- Carries a load wheel's stub axle at the tip of a reach truck's leg.
- Datum: x from the axle, forward positive; z from the floor; y from this part's outer face.
- The axle's 45 mm shank, 19 mm long behind a 54 mm collar on the outer face, is welded in at z 142.5. The wheel's middle runs 53 mm outboard.
- Load: 26 kN up at the wheel, so 1.4 kNm of twist.
- On the inner side lies a steel rail, z 75 to 215, ending at x 185. The leg's box section ends at x -185.
- A wheel cover is welded to the outer side. It rises from z 225 at x -185 to z 310 at x -85, then runs level to x 207, 8 mm short of the leg's tip.
- Two more 20 mm plates are welded to the outer side. One shuts the leg's box at x -185 to -165, z 65 to 220, and leads the twist into it. The other is the leg's nose, at x 195 to 215, z 165 to 302.
- Ahead of x 185, a scanner must see through at z 89 to 113.
- Its lead passes at x 170, z 235, in a bush for a 14 mm hole. Behind x 130 it runs in a 40 x 20 mm duct, welded to the inner side over the rail at z 225 to 245.
- 400 a year, painted after welding.

Rail, axle and wheel cover all meet this part on its faces, so a flat plate is enough: 20 mm S355, laser cut and drilled. The thickness houses the axle's 19 mm shank, which only places the axle: it has play in its hole, so the weld round the 54 mm collar takes the 1.4 kNm. With a 5 mm throat that weld sees 1,400,000 / (π x 27² x 5), or about 122 MPa, half of what it may carry at rest. But the load comes and goes with each pallet, and at a full swing of 122 MPa a fillet weld lasts only about 2,000,000 x (36 / 122)³, or 51,000 pallets. So the shank's inner end must be welded in too, before the plate goes on the rail: the hole needs an 8 mm chamfer on its inner edge, which the model still lacks, and the weld there is ground flush. Two welds of 5 mm throat see 1,400,000 x 27 / (π x 5 x (27³ + 22.5³)), or about 77 MPa, and last some 200,000 pallets. Whether that is enough depends on how many the truck is to move, which is still open. The plate is backed by the rail's web where the axle goes in. The hole is 45.5 mm, which lets the shank in freely before welding.

The outline follows the wheel cover from x -185 and runs on to the tip at x 215, with a 158 mm radius where slope meets top, so the cover's edge lands on plate all the way. The lower edge is at z 65, 10 mm below the rail, as a land for its weld. The front lower corner is cut away ahead of x 185 up to z 121, with an 8 mm inside radius, to free the scanner's view. The view ends at z 113, but a cut that stopped there would leave the radius standing in it: between z 105 and 113 steel would reach up to 8 mm ahead of x 185. So the cut goes 8 mm higher, and the radius lies above the view. A 14 mm hole takes the lead's bush.

The part in CadQuery (millimetres):

```python
"""Wheel plate.

Here x counts from the truck's steering axis, with the axle at x 1385, and y from the middle of the plate's thickness."""

import cadquery as cq

WHEELBASE = 1385
CLEARANCE = 75
BASE_TOP = 225
PLATE_T = 20
SCAN_Z = 100
SCAN_SLOT = (SCAN_Z - 11, SCAN_Z + 13)
LEG_BOX_END = 1200
LEG_TIP = 1600
LEG_HIGH = 310
DUCT = (40, 20)
LEAD_HOLE = 14
LEAD_PLATE = (1555, BASE_TOP + DUCT[1] / 2)
RAIL_END = 1570  # the rail's front end; past it the scanner looks through
LOAD_D = 285

low = CLEARANCE - 10
notch_top = SCAN_SLOT[1] + 8


def corner(body, x, z, r):
    """Round the edge across the plate at (x, z)."""
    return body.edges("|Y").edges(cq.selectors.NearestToPointSelector((x, 0, z))).fillet(r)


plate = (
    cq.Workplane("XZ")
    .polyline(
        [
            (LEG_BOX_END, low),
            (RAIL_END, low),
            (RAIL_END, notch_top),
            (LEG_TIP, notch_top),
            (LEG_TIP, LEG_HIGH),
            (LEG_BOX_END + 100, LEG_HIGH),
            (LEG_BOX_END, BASE_TOP),
        ]
    )
    .close()
    .moveTo(WHEELBASE, LOAD_D / 2)
    .circle(45.5 / 2)
    .moveTo(*LEAD_PLATE)
    .circle(LEAD_HOLE / 2)
    .extrude(PLATE_T / 2, both=True)
)
plate = corner(plate, LEG_TIP, LEG_HIGH, 12)
plate = corner(plate, LEG_BOX_END + 100, LEG_HIGH, 158)
plate = corner(plate, RAIL_END, notch_top, 8)  # its radius lies above the scanner's view

result = plate
```
